At the top of a delivery robot's body frame, one part must hold the upper door pivot and locate the covers. Datum: the robot's centre, y positive to the rear.

It is carried only by two 20 mm square uprights at (±60, 150), with M5 threads in their ends. The pivot hangs under it at (0, −20) on an M5 screw and passes on up to 150 N sideways when the door is pulled near its top. The body cover is located by M4 screws at (±134, −10) and (±88, 95); it stands on its own foot and puts no weight here. The screen's lid, under 1 kg, takes M4 at (±34, 52) and plugs into two grommets for 16 mm holes at (±67, −69).

Cables rise between the uprights, within x ±40. A light unit begins at y −142. The cover's inside is an oval of 325 × 379 mm. Annual need: 2,000.

The main load is sideways, in the plane of the part, where a flat plate is stiff. 150 N at 170 mm from the uprights is 25.5 Nm, which the two screws, 120 mm apart, hold with 213 N each, fore and aft. Each also takes half of the 150 N sideways, which makes 225 N in all. So 3 mm of 5052 is enough, laser-cut and left bare, and it keeps weight off the top of the robot.

The outline is a 300 mm disc centred at y −5, which reaches all the cover screws and stays inside the oval. It is cut off at y −140, 2 mm behind the light unit. A tail 146 mm wide runs back to y 170. A slot 96 mm wide from y 105 splits it into two arms for the cables, and each upright's screw sits in an arm 25 mm wide.

The six M4 points have press-in nuts. The price of the slender arms is that the plate is soft under vertical load, so nothing heavy may stand on it.

CAD program (build123d, mm):

```python
"""Top plate."""

import math
from build123d import *

DRAFT = 1.5
SCREEN_Y = -33
LABEL_Y = 52
PLATE_T = 3
TOP_PLATE_D = 300
TOP_PLATE_ENDS = (-140, 170)
CABLE_WAY_Y = 105
UPRIGHT_X = 60
UPRIGHT_Y = 150
DOOR_Y = -20
LONG_UPRIGHTS = [(s * UPRIGHT_X, UPRIGHT_Y) for s in (-1, 1)]
SHELL_SCREWS = [(-134, -10), (134, -10), (-88, 95), (88, 95)]
LID_SCREWS, LID_PEGS = [(s * 34, LABEL_Y) for s in (-1, 1)], [(s * 67, SCREEN_Y - 36) for s in (-1, 1)]
CLEAR = {3: 3.4, 4: 4.5, 5: 5.5, 6: 6.6, 8: 9}  # clearance holes
CLINCH = {3: 4.2, 4: 5.4, 5: 6.4}
CUT = Mode.SUBTRACT


def lean(height, angle=DRAFT):
    return abs(height) * math.tan(math.radians(angle))


def rounds(points, d, height, plane=Plane.XY, mode=Mode.ADD, taper=0):
    with BuildSketch(plane) as circles:
        with Locations(*points):
            Circle(d / 2)
    if taper:
        way = plane.z_dir * math.copysign(1, height)
        add([Solid.make_cone(d / 2, d / 2 - lean(height, taper), abs(height), Plane(f.center(), z_dir=way)) for f in circles.sketch.faces()], mode=mode)
    else:
        extrude(circles.sketch, height, mode=mode)


def holes(points, d, depth, plane=Plane.XY, taper=0):
    rounds(points, d, depth, plane, CUT, taper)


front, back = TOP_PLATE_ENDS
with BuildPart() as plate:
    with BuildSketch() as outline:
        with Locations(Location((0, -5), 90)):
            Circle(TOP_PLATE_D / 2)
        Rectangle(146, back, align=(Align.CENTER, Align.MIN))
        with Locations((0, front)):
            Rectangle(TOP_PLATE_D, 40, align=(Align.CENTER, Align.MAX), mode=CUT)
        with Locations((0, CABLE_WAY_Y)):
            Rectangle(96, back, align=(Align.CENTER, Align.MIN), mode=CUT)
        fillet(outline.vertices(), 8)
    extrude(amount=PLATE_T)
    holes(LONG_UPRIGHTS + [(0, DOOR_Y)], CLEAR[5], PLATE_T)
    holes(SHELL_SCREWS + LID_SCREWS, CLINCH[4], PLATE_T)
    holes(LID_PEGS, 16, PLATE_T)

result = plate.part
```
